The last turning piece of a welding robot's wrist: a gear drives it from behind, and tools bolt to its front. Positions are in mm along its axis from the wrist centre.

- Tool: face at 140, spigot 55, bore 45, six M4 and a 4 pin on a 70 circle.
- Bearing: inner ring 60 bore, 103 to 111, to be clamped without play.
- Oil seal: runs on 65, from 119 to 126.
- Spacer: 60.2 x 65, 42 to 103, between ring and gear.
- Gear: bore 56 from 38 to 42, web from 32 to 38, six M3 screws on 48, slot for a 3 driving pin at radius 24.
- Bearing cap: front at 126. Its screw heads, 5.5 across on an 84 circle, are tightened with this piece in place.
- Torch cable: the gear's 40 bore must continue.
- Torque 16 N m at peak.
- A gauge with a 4 pin finds its zero.
- 1,500 a year.

One piece has to be tool face, seal track, bearing seat and gear hub, all on one axis. I turn it from C45 tube, which gives hard-wearing threads, and tap and ream it in a jig.

The bearing seat is 59.99, so the ring slides on. A shoulder 63 across stops it in front. Behind it the gear's screws pull gear and spacer forward. The flange's rear end stops 0.2 mm short of the gear's web, so the screws clamp the ring and don't bottom on the flange.

The seal has to come on from behind, as the disc bars the front, and a sharp 65 edge at 111 would cut its lip. So the edge has a lead-in, from 63 at 111 to 65 at 114, polished smooth, which still leaves the ring a shoulder 1.5 mm high. C45 as turned is also too soft for the lip, at about 200 HB, and its turning spiral can carry grease out. So I have the 65 induction-hardened to at least 45 HRC from 117 to 128, and then plunge-ground to Ra 0.2 to 0.8 from 114 to 128, as the lip slides over all of that. The bearing seat is finished after the hardening, whose heat could distort it.

The gear sits on a 56 pilot. The 40 bore leaves an 8 mm wall there, and the M3 threads lie in its middle. If the pin took all 16 N m, it would carry 16 / 0.024 = 667 N, or 94 MPa in shear.

The front disc is 10 mm thick, for a full M4 thread. At 78 across it leaves the cap's screw heads free for a key. A 4 mm hole in its rim takes the gauge.

CAD program (build123d, mm):

```python
"""Tool flange."""

import math
from typing import NamedTuple
from build123d import *

FLANGE_OUT = 140  # wrist centre to the tool flange
X, Y, Z = Vector(1, 0, 0), Vector(0, 1, 0), Vector(0, 0, 1)
UP = (Align.CENTER, Align.CENTER, Align.MIN)
CUT = Mode.SUBTRACT
PITCH = {2.5: 0.45, 3: 0.5, 4: 0.7, 5: 0.8, 6: 1, 8: 1.25, 10: 1.5, 12: 1.75}
TAP_DRILL = {2.5: 2.05, 3: 2.5, 4: 3.3, 5: 4.2, 6: 5, 8: 6.8, 10: 8.5, 12: 10.2}
CLEARANCE = {2.5: 2.9, 2.9: 3.3, 3: 3.4, 4: 4.5, 4.2: 4.8, 5: 5.5, 6: 6.6, 8: 9, 10: 11}
COUNTERBORE = {3: 6.5, 4: 8, 5: 10, 6: 11, 8: 14.5, 10: 18}
LEAD_IN = 0.5  # chamfer at the mouth of each seat
SMALL_ZERO_PIN = 4


class Holes(NamedTuple):
    """Like holes: their mouths, the way that these look, and sizes. kind: drill (through), blind, ream, flat (a counterbore), tap, tap through, recess, seat (a fit)."""

    points: list
    way: Vector
    d: float
    depth: float
    kind: str = "drill"
    fine: float = 0  # the pitch of a fine thread


class Screws(NamedTuple):
    """Like screws: where their heads bear, the way that the heads look, and how much they clamp."""

    points: list
    way: Vector
    size: float
    length: float
    grip: float
    head: str = "ISO4762"

    def moved(self, by):
        return [Vector(p) + self.way * by for p in self.points]

    def clear(self):
        return Holes(self.points, self.way, CLEARANCE[self.size], self.grip)

    def clear_from_behind(self):
        return Holes(self.moved(-self.grip), -self.way, CLEARANCE[self.size], self.grip)

    def sunk(self, depth):
        return Holes(self.moved(depth), self.way, COUNTERBORE[self.size], depth, "flat")

    def tapped(self, through=0):
        depth = through or self.length - self.grip + 2 * PITCH[self.size]
        return Holes(self.moved(-self.grip), self.way, self.size, depth, "tap through" if through else "tap")


class Dowel(NamedTuple):
    """A pin across a joint: where it leaves the piece that it is pressed into, and the way that it points. A diamond pin is relieved toward the joint's other locator."""

    at: Vector
    way: Vector
    d: float
    length: float
    relieved: Vector | None = None

    def tight(self):
        return Holes([self.at], self.way, self.d - 0.02, self.length / 2 + 0.5, "ream")

    def loose(self):
        return Holes([self.at], -self.way, self.d + 0.02, self.length / 2 + 1, "ream")


def facing(at, way):
    """The plane at a point that looks this way; its x is the link's x, or y where it looks along x."""
    way = Vector(way)
    return Plane(Vector(at), x_dir=Y if abs(way.X) > 0.99 else (X - way * way.X).normalized(), z_dir=way)


def level(z):
    return Plane.XY.offset(z)


def station(x):
    """Sketch plane with y and z as its coordinates."""
    return Plane.YZ.offset(x)


def polar(r, angle):
    return r * math.cos(math.radians(angle)), r * math.sin(math.radians(angle))


def around(plane, centre, pcd, angles):
    return [plane.from_local_coords(Vector(*centre) + Vector(*polar(pcd / 2, a))) for a in angles]


def evenly(count, first=0):
    return [first + k * 360 / count for k in range(count)]


def turned(profile, at=(0, 0, 0), way=Z, mode=Mode.ADD):
    """Revolves a half section of (diameter, height) corners."""
    plane = facing(at, way)
    revolve(Face(Wire.make_polygon([plane.from_local_coords((d / 2, 0, h)) for d, h in profile])), Axis(plane.origin, plane.z_dir), mode=mode)


def machine(*sets):
    """Cuts sets of holes. A blind thread has its tap drill's depth below it, and a seat its lead-in."""
    for points, way, d, depth, kind, fine in sets:
        if kind == "seat":
            for p in points:
                turned([(0, 0), (d + 2 * LEAD_IN, 0), (d, -LEAD_IN), (d, -depth), (0, -depth)], p, way, CUT)
            continue
        if kind in ("blind", "ream"):
            for p in points:
                turned([(0, 0), (d, 0), (d, -depth), (0, -depth - 0.3 * d)], p, way, CUT)
            continue
        with Locations(*[facing(p, -way) for p in points]):
            Cylinder(d / 2, depth, align=UP, mode=CUT)
            if kind == "tap":
                Cylinder((d - fine if fine else TAP_DRILL[d]) / 2, depth + 2 * (fine or PITCH[d]), align=UP, mode=CUT)


def seen_from(plane, holes):
    """A link's holes in the frame of a piece that lies on this plane."""
    way = plane.to_local_coords(plane.origin + holes.way)
    return holes._replace(points=[plane.to_local_coords(Vector(p)) for p in holes.points], way=Vector(*(round(v, 6) for v in way)))


WRIST_FRONT = 116
J6_BEARING = (60, 76, 8)  # crossed roller
J6_BEARING_END = WRIST_FRONT - 5  # behind the cap's spigot
J6_BEARING_X = J6_BEARING_END - J6_BEARING[2]


def make_turned(profile, *cuts):
    with BuildPart() as piece:
        turned(profile)
        machine(*cuts)
    return piece.part


ROLL_AT = facing((0, 0, 0), X)
NIP, WHEEL_WEB, WHEEL_BACK, WHEEL_PILOT, J6_BORE = 0.2, (32, 38), 42, 56, 40
SLEEVE_END = WHEEL_WEB[1] + NIP
BEVEL_WHEEL_SCREWS = Screws(around(level(WHEEL_WEB[0]), (0, 0), 48, evenly(6)), -Z, 3, 12, SLEEVE_END - WHEEL_WEB[0])
WHEEL_PIN = Vector(*polar(24, 30))
WHEEL_DOWEL = Dowel(WHEEL_PIN + Z * SLEEVE_END, -Z, 3, 8)  # the pilot centres the wheel, and the dowel drives it in a radial slot
TOOL_PCD = 70
TOOL_SCREWS = Screws(around(station(FLANGE_OUT + 10), (0, 0), TOOL_PCD, evenly(6)), X, 4, 18, 10)
FLANGE_DOWEL = Dowel(Vector(0, -TOOL_PCD / 2, FLANGE_OUT), -Z, 4, 10, Y)  # a diamond pin beside the pilot
SEAL_LEAD_IN = (63, 3)  # start and length of the cone that the oil seal's lip climbs from behind; the 65 in front of it is hardened and plunge-ground
FLANGE_PROFILE = [(J6_BORE, SLEEVE_END), (WHEEL_PILOT - 1, SLEEVE_END), (WHEEL_PILOT, SLEEVE_END + 0.5), (WHEEL_PILOT, WHEEL_BACK + 1), (59, WHEEL_BACK + 1), (59.9, WHEEL_BACK + 1.5), (59.9, J6_BEARING_X - 1),
                  (59.99, J6_BEARING_X), (59.99, J6_BEARING_END), (SEAL_LEAD_IN[0], J6_BEARING_END), (65, J6_BEARING_END + SEAL_LEAD_IN[1]), (65, FLANGE_OUT - 10), (78, FLANGE_OUT - 10), (78, FLANGE_OUT), (55, FLANGE_OUT), (55, FLANGE_OUT + 2.5), (54, FLANGE_OUT + 3),
                  (45, FLANGE_OUT + 3), (45, FLANGE_OUT - 3), (J6_BORE, FLANGE_OUT - 3)]  # the usual hollow-wrist flange: pilots of 55 and 45, six M4 and a 4 H7 pin hole
FLANGE_CUTS = [seen_from(ROLL_AT, TOOL_SCREWS.tapped(through=10)), FLANGE_DOWEL.loose(), BEVEL_WHEEL_SCREWS.tapped(), WHEEL_DOWEL.tight(), Holes([(0, 39, FLANGE_OUT - 5)], Y, SMALL_ZERO_PIN, 5, "ream")]

result = make_turned(FLANGE_PROFILE, *FLANGE_CUTS)
```
